- Covers the back of the outer part of a finger in a therapy glove, between the skin and a bending strip.
- Datum: x = 0 at the middle of three strip teeth, x toward the fingertip.
- Strip: teeth up to 19.5 wide, centred near x = -16.8, 0 and 16.8 (the last reaches x = 29, its corners rounded to 1 mm), to be joined to the cloth. It bends 40° toward the palm between teeth, about a line 3 mm above the cloth.
- Next cloth panel toward the wrist: 23 wide, its edge at x = -16.8, hidden under that tooth.
- Fingertip pocket: 25 wide outside, 1 mm cloth, with a round end at about x = 35. It joins along both sides and round the tip.
- Worn on bare skin, two sessions a day.
- 90,000 a year.

The cloth lies on the inside of the bend. With its middle 3.5 mm below the hinge line, it has to shorten by 3.5 x 0.7 = 2.4 mm at each joint. Thick cloth would bunch into a ridge on the finger, so I use stretch neoprene only 1 mm thick.

The panel is 23 mm wide, which fills the pocket between its two 1 mm sides and leaves a margin of almost 2 mm beside the teeth for the seam; at the tip that takes a rounder tooth. It is about 52 mm long. The wrist end is cut square and butts against the next panel under a tooth, so there is no lap to press on the finger and one tack catches both edges. The tip corners are rounded to 10.5 mm and follow the pocket's end. There they curve in past the last tooth, whose front corners, if rounded to only 1 mm, come within about 0.7 mm of the panel's edge, too little for the seam. The panel can't give more room itself, because the pocket's end sets its outline. So I ask the strip's designer to round those two corners of the tooth to 5 mm instead of 1 mm, which leaves the seam almost 2 mm there too.

The outline is flat and simple, so a steel-rule die cuts it in one stroke.

The part in FreeCAD (millimetres):

```python
"""Back fingertip."""

import math
import FreeCAD as App
import Part
from FreeCAD import Vector

PITCH = 16.8  # collar to collar along the strip
STRIP_T = 1.2
TONGUE_T = 2.4
HINGE_Z = TONGUE_T + STRIP_T / 2
BACKWARD = 6  # degrees by which each group of folds is drawn back when its stop horns meet, as drawn
BOW_R = PITCH / 2 / math.tan(math.radians(BACKWARD / 2)) + HINGE_Z  # the face of the fabric, as drawn
LINING = 1
BACK_TIP = 17  # how far the cloth under a strip runs past the last station
FINGER_BACK_W = 23


def bow(x):
    """The place on a digit's cloth at x along it from its base block."""
    return App.Placement(Vector(0, 0, 0), App.Rotation(Vector(0, 1, 0), -x / PITCH * BACKWARD), Vector(0, 0, BOW_R))


def bowed_room(radius):
    """All that lies within radius of the axis about which a digit is bowed."""
    return Part.makeCylinder(radius, 6 * PITCH, Vector(0, -3 * PITCH, BOW_R), Vector(0, 1, 0))


def make_fingertip_back():
    """Cut flat, and bowed with its digit."""
    half = FINGER_BACK_W / 2
    r = half - 1
    rear, front = (bow(x).multVec(Vector(0, 0, -LINING / 2)).x for x in (-PITCH, PITCH + BACK_TIP))
    z = -PITCH
    c = r * math.sqrt(0.5)

    p1 = Vector(rear, -half, z)
    p2 = Vector(front - r, -half, z)
    p3 = Vector(front, -half + r, z)
    p4 = Vector(front, half - r, z)
    p5 = Vector(front - r, half, z)
    p6 = Vector(rear, half, z)
    outline = Part.Wire([
        Part.LineSegment(p1, p2).toShape(),
        Part.Arc(p2, Vector(front - r + c, -half + r - c, z), p3).toShape(),
        Part.LineSegment(p3, p4).toShape(),
        Part.Arc(p4, Vector(front - r + c, half - r + c, z), p5).toShape(),
        Part.LineSegment(p5, p6).toShape(),
        Part.LineSegment(p6, p1).toShape(),
    ])
    panel = Part.Face(outline).extrude(Vector(0, 0, 2 * PITCH))
    return panel.common(bowed_room(BOW_R + LINING)).cut(bowed_room(BOW_R))


fingertip_back = make_fingertip_back()

result = fingertip_back
Part.show(result)
```
